A gear motor's 8 mm stainless shaft passes through the plastic side frame of a pool robot and carries a pinion just outside. It needs a bearing in the frame.

Taking the frame's outer face as zero, the hole is 14 mm across and 6 mm deep, with at least 10 mm free behind the face. The pinion's hub begins 1.6 mm in front of it. The bearing load reaches about 250 N at 50 rpm, and points up or down, within 20° of the vertical. It runs in pool water with some sand and gets no grease.

Fit it by hand from outside, without screws or glue, and make it replaceable. 40,000 a year.

Slow, wet and ungreased running suits a plain bush. Nylon does it: 250 N on 8 by 5.9 mm of bore is 5 MPa, at a surface speed of only 0.02 m/s.

Nylon swells in water, so the bore is 8.3 mm and the bush is slit along its whole length to give the growth somewhere to go. Fit it with the slit toward the front or rear of the robot: above or below the shaft, the slit would take 3.2 mm out of the loaded 8 mm and raise the pressure to 9 MPa. Friction keeps it there, for the frame holds it at 7 mm radius and the shaft drags at 4 mm. The slit also makes it a clip. A barb of 14.9 mm must pass the 14 mm hole, which takes 2.8 mm off its circumference, and the slit is 3.2 mm wide. Once the frame is off the shaft, the bush can be squeezed again and comes back out. Both ways it takes pliers on the flange: the wall is 2.8 mm thick, and shutting the slit needs well over 100 N even when the nylon is moist, too much for fingers.

A flange 18 mm across and 1.3 mm thick rests on the frame and leaves 0.3 mm to the pinion. The mould parts at the flange, and two slides form the neck behind the barb.

CAD program (FreeCAD, mm):

```python
"""Shaft bush."""

import math
import FreeCAD as App
import Part
from FreeCAD import Vector

FINE_DRAFT = 0.6  # of the slit, in degrees
BUSH_D, BUSH_L, BUSH_FLANGE_D, BUSH_FLANGE = 14, 6, 18, 1.3
BUSH_BARB, BUSH_SLIT, BUSH_PLAY = 0.5, 3.2, 0.3
SHAFT_D = 8


def tan(degrees):
    return math.tan(math.radians(degrees))


def oblong(u0, u1, v0, v1, z):
    points = [Vector(u0, v0, z), Vector(u1, v0, z), Vector(u1, v1, z), Vector(u0, v1, z)]
    return Part.makePolygon(points + points[:1])


def turned(points):
    """The section (radius, z) revolved about z."""
    section = Part.makePolygon([Vector(u, 0, v) for u, v in points + points[:1]])
    return Part.Face(section).revolve(Vector(0, 0, 0), Vector(0, 0, 1), 360)


def bush_slit():
    start, end = BUSH_FLANGE, -2 * BUSH_L
    by = (start - end) * tan(FINE_DRAFT)
    top = oblong(-BUSH_SLIT / 2, BUSH_SLIT / 2, 0, BUSH_D, start)
    bottom = oblong(-BUSH_SLIT / 2 - by, BUSH_SLIT / 2 + by, -by, BUSH_D + by, end)
    return Part.makeLoft([bottom, top], True, True)


shaft = SHAFT_D

r, seat, barb = (shaft + BUSH_PLAY) / 2, BUSH_D / 2 - 0.05, -BUSH_L - 0.2
piece = turned([(r + 0.1, barb - 2.2), (seat - 0.4, barb - 2.2), (seat + BUSH_BARB, barb - 0.5), (seat + BUSH_BARB, barb), (seat, barb), (seat, 0),
                (BUSH_FLANGE_D / 2, 0), (BUSH_FLANGE_D / 2, BUSH_FLANGE), (r + 0.4, BUSH_FLANGE), (r, BUSH_FLANGE - 0.4), (r, 1 - BUSH_L)])
piece = piece.cut(bush_slit())

result = piece
Part.show(result)
```
